This is the housing of an oil-filled pressure gauge, hung on its stem. Heights run forward from the outside of the back wall; positions are from the dial's axis.
- Stem: 22 mm square with 4 mm corner radii, centred 32.5 mm above the axis. M3 screws sit 16.5 mm to either side of it and pull the back wall onto a flat land, through a clamp plate behind it that keeps the sheet flat. A 1.5 mm O-ring round the land seals on the inside of the wall; it reaches 46.9 mm from the axis.
- Inside, the works reach 47.6 mm from the axis. A 96 mm dial lies at height 25 mm.
- Window: skirt radius 52.25 mm, brim radius 53.2 mm, resting on the case's rim at height 31 mm.
- An O-ring, 100 x 2.5 mm, needs a corner at the foot of the window's skirt, with its floor at height 20.8 mm.
- The front ring, 53.5 mm inside radius, must find a shoulder to grip at height 20 mm.
- A rubber plug needs an 8 mm hole, 29 mm left and 29 mm up.
- Inside pressure: 0.3 bar when warm, 1 bar in a fault. Hosed down in the workshop.
- 20,000 a year.

A round, oil-tight cup at this volume is a job for deep drawing. I take 0.76 mm stainless 304, which stands hosing without paint.

The body is 100 mm across, which leaves 1.6 mm round the works. At height 20 mm it steps out to 106.6 mm. That one step does two jobs: its inner corner seats the O-ring, and its back is the shoulder for the front ring. The mouth's inside radius is 52.54 mm, so the window's skirt enters with 0.29 mm to spare, and the rim still lies under the window's brim.

The back corner has a 3 mm outside radius, which keeps the wall flat out to 47 mm, just past the stem's O-ring. Its inside radius is 2.24 mm, only three thicknesses, and a punch's nose wants at least four if the sheet is not to tear. The step's bends keep the wall's thickness with radii of 1.25 and 2.01 mm, which is tighter still. So the cup is drawn with rounder tools, 3.1 mm or more at the punch's nose, and a last hit strikes the corner and the step to size.

The square opening is 22.4 mm, 0.2 mm clear on each side, so the spanner's torque stays in the stem. It, the 3.4 mm screw holes and the plug's hole are pierced after drawing; they would distort if they were there before.

The part in CadQuery (millimetres):

```python
"""Case."""

import cadquery as cq

CASE_R = 50
CASE_T, BACK_CORNER_R = 0.76, 3
MOUTH_R, FLANGE_Z, MOUTH_Z, FLANGE_CORNER_R = 53.3, 20, 31, 1.25
PLUG_AT = (-29, 29)
PLUG_HOLE = 8
STEM_AT = (0, 32.5)
SQUARE = 22
SQUARE_CORNER_R = 4
SQUARE_PLAY = 0.2
CASE_SCREWS = [(-16.5, 0), (16.5, 0)]
M3_CLEAR = 3.4


def case_section():
    """The half section of the drawn wall, out along the outer line and back along the inner."""
    r, t = FLANGE_CORNER_R, CASE_T
    return (
        cq.Workplane("XZ")
        .moveTo(0, 0)
        .lineTo(CASE_R - BACK_CORNER_R, 0)
        .tangentArcPoint((CASE_R, BACK_CORNER_R), relative=False)
        .lineTo(CASE_R, FLANGE_Z - r)
        .tangentArcPoint((CASE_R + r, FLANGE_Z), relative=False)
        .lineTo(MOUTH_R - r - t, FLANGE_Z)
        .tangentArcPoint((MOUTH_R, FLANGE_Z + r + t), relative=False)
        .lineTo(MOUTH_R, MOUTH_Z)
        .lineTo(MOUTH_R - t, MOUTH_Z)
        .lineTo(MOUTH_R - t, FLANGE_Z + t + r)
        .tangentArcPoint((MOUTH_R - t - r, FLANGE_Z + t), relative=False)
        .lineTo(CASE_R + r, FLANGE_Z + t)
        .tangentArcPoint((CASE_R - t, FLANGE_Z - r), relative=False)
        .lineTo(CASE_R - t, BACK_CORNER_R)
        .tangentArcPoint((CASE_R - BACK_CORNER_R, t), relative=False)
        .lineTo(0, t)
        .close()
    )


def stem_opening():
    """The square and the two screw holes, centred on the stem's axis."""
    square = (
        cq.Workplane("XY")
        .rect(SQUARE + 2 * SQUARE_PLAY, SQUARE + 2 * SQUARE_PLAY)
        .extrude(CASE_T)
        .edges("|Z")
        .fillet(SQUARE_CORNER_R + SQUARE_PLAY)
    )
    screws = cq.Workplane("XY").pushPoints(CASE_SCREWS).circle(M3_CLEAR / 2).extrude(CASE_T)
    return square.union(screws)


plug_hole = cq.Workplane("XY").center(*PLUG_AT).circle(PLUG_HOLE / 2).extrude(CASE_T)

case = (
    case_section()
    .revolve(360, (0, 0, 0), (0, 1, 0))
    .cut(stem_opening().translate((*STEM_AT, 0)))
    .cut(plug_hole)
)

result = case
```
